Each fork of a driverless pallet mover ends in a nose that finds its way into the pallet, between feet 227 apart and under a deck 92 above the floor. We need 400 a year.

Design the nose's upright wall. Measure y from the end of the fork channel and z from the floor with the forks down. The channel is 180 wide outside, with 6 mm walls, from z 25 to 85, and its top corners are bent to 14 outside radius. The fork must end at y = 100. A 6 mm lid is let in between your walls and welded; its face falls from z 85 to 67 at the tip. The underside must ride over low edges.

An M12x1 sensor looks forward on the centreline at z 49.5. A badly aimed fork can hit a pallet foot with 2.6 kN.

The nose has to steer a slightly misplaced fork into the gap, so its sides close from 180 to 100 over the 100 mm length. That gives 40 of lead on each side.

One strip of 6 mm S355 makes both sides and the tip. It matches the channel's walls for a butt weld and takes knocks without a separate tip piece. It is laser cut to its taper, bent at two corners of 14 outside radius, and tumbled, because it slides past pallets and hands.

The lower edge rises 9.4 toward the tip. The upper edge follows the lid but ends 3 below its face, half a sheet, which leaves a corner for the weld to fill and be dressed flush. The tip wall is then about 30.6 high, and the sensor's thread sits in its middle.

Above z 71 the channel's corner rounds away, and the strip's upper corner stands up to 3.8 proud of it. The weld must be built up there and dressed to a slope, so that no step catches a pallet on the way out.

The model, in FreeCAD:

```python
"""Fork nose."""

import FreeCAD as App
import Part
from FreeCAD import Vector
from math import atan2, cos, degrees, hypot, pi, sin

FORK_WIDTH = 180
FORK_TOP = 85
FORK_DEPTH = 60
FORK_SHEET = 6
FORK_RADIUS = 8
NOSE_LENGTH = 100
NOSE_TIP = 100
NOSE_DROP = 18
NOSE_RISE = 10
SENSOR_THREAD = 12
TIP_SENSOR_Z = FORK_TOP - (FORK_DEPTH + NOSE_DROP - NOSE_RISE + FORK_SHEET / 2) / 2


def nose_path():
    """The right half of the nose's outside. Its ends are cut square to the sloping sides: they touch the channel's walls inside and leave a groove of 2.3 outside for the weld."""
    return [Vector(NOSE_TIP / 2, NOSE_LENGTH, 0), Vector(FORK_WIDTH / 2, FORK_SHEET * (FORK_WIDTH - NOSE_TIP) / 2 / hypot(NOSE_LENGTH, (FORK_WIDTH - NOSE_TIP) / 2) + 0.1, 0)]


def nose_form(y, sunk):
    """The lower and upper height of the room inside the nose, which tapers from above and from below to lead under a pallet's deck and over low edges."""
    sole = FORK_TOP - FORK_DEPTH + NOSE_RISE * y / NOSE_LENGTH
    top = FORK_TOP - NOSE_DROP * y / NOSE_LENGTH - sunk * hypot(1, NOSE_DROP / NOSE_LENGTH)
    return sole, top


def flat_wall(start, end, outward):
    """A straight wall on the inside line from start to end."""
    sole_start, top_start = nose_form(start.y, FORK_SHEET / 2)
    sole_end, top_end = nose_form(end.y, FORK_SHEET / 2)
    corners = [
        Vector(start.x, start.y, sole_start),
        Vector(end.x, end.y, sole_end),
        Vector(end.x, end.y, top_end),
        Vector(start.x, start.y, top_start),
    ]
    return Part.Face(Part.makePolygon(corners + corners[:1])).extrude(outward * FORK_SHEET)


def corner_rim(centre, z, rise):
    """A twisted face around a corner, level across the sheet, that rises along the inside of the bend."""
    middle = Vector(centre.x, centre.y, z)
    arcs = []
    for radius in (FORK_RADIUS / 2, FORK_RADIUS + 2 * FORK_SHEET):
        ellipse = Part.Ellipse(middle + Vector(0, -radius, -rise), middle + Vector(radius, 0, 0), middle)
        arcs.append(ellipse.toShape(pi / 2, 1.2 * pi))
    return Part.makeRuledSurface(arcs[0], arcs[1])


def corner_wall(centre, angle):
    """The bend between the right side and the tip."""
    up = Vector(0, 0, 1)
    wall = Part.makeCylinder(FORK_RADIUS + FORK_SHEET, FORK_TOP, centre, up, 90 - degrees(angle))
    wall.rotate(centre, up, degrees(angle))
    wall = wall.cut(Part.makeCylinder(FORK_RADIUS, FORK_TOP, centre, up))
    sole, top = nose_form(centre.y, FORK_SHEET / 2)
    sole_tip, top_tip = nose_form(centre.y + FORK_RADIUS, FORK_SHEET / 2)
    wall = wall.cut(corner_rim(centre, top, top_tip - top).extrude(up * FORK_TOP))
    wall = wall.cut(corner_rim(centre, sole, sole_tip - sole).extrude(up * -FORK_TOP))
    return wall.Solids[0]


def make_fork_nose():
    """Its wall ends half a sheet under the lid's face, which leaves a corner for the weld."""
    tip, end = nose_path()
    angle = atan2(end.x - tip.x, tip.y - end.y)
    outward = Vector(cos(angle), sin(angle), 0)
    radius = FORK_RADIUS + FORK_SHEET
    centre = Vector(tip.x - radius * (1 - sin(angle)) / cos(angle), tip.y - radius, 0)

    side = flat_wall(end - outward * FORK_SHEET, centre + outward * FORK_RADIUS, outward)
    corner = corner_wall(centre, angle)
    right = centre + Vector(0, FORK_RADIUS, 0)
    front = flat_wall(right, Vector(-right.x, right.y, 0), Vector(0, 1, 0))
    mirrored = [wall.mirror(Vector(0, 0, 0), Vector(1, 0, 0)) for wall in (side, corner)]
    nose = front.multiFuse([side, corner] + mirrored).removeSplitter()

    bore = Part.makeCylinder(SENSOR_THREAD / 2, FORK_SHEET, Vector(0, NOSE_LENGTH - FORK_SHEET, TIP_SENSOR_Z), Vector(0, 1, 0))
    return nose.cut(bore)


result = make_fork_nose()
Part.show(result)
```
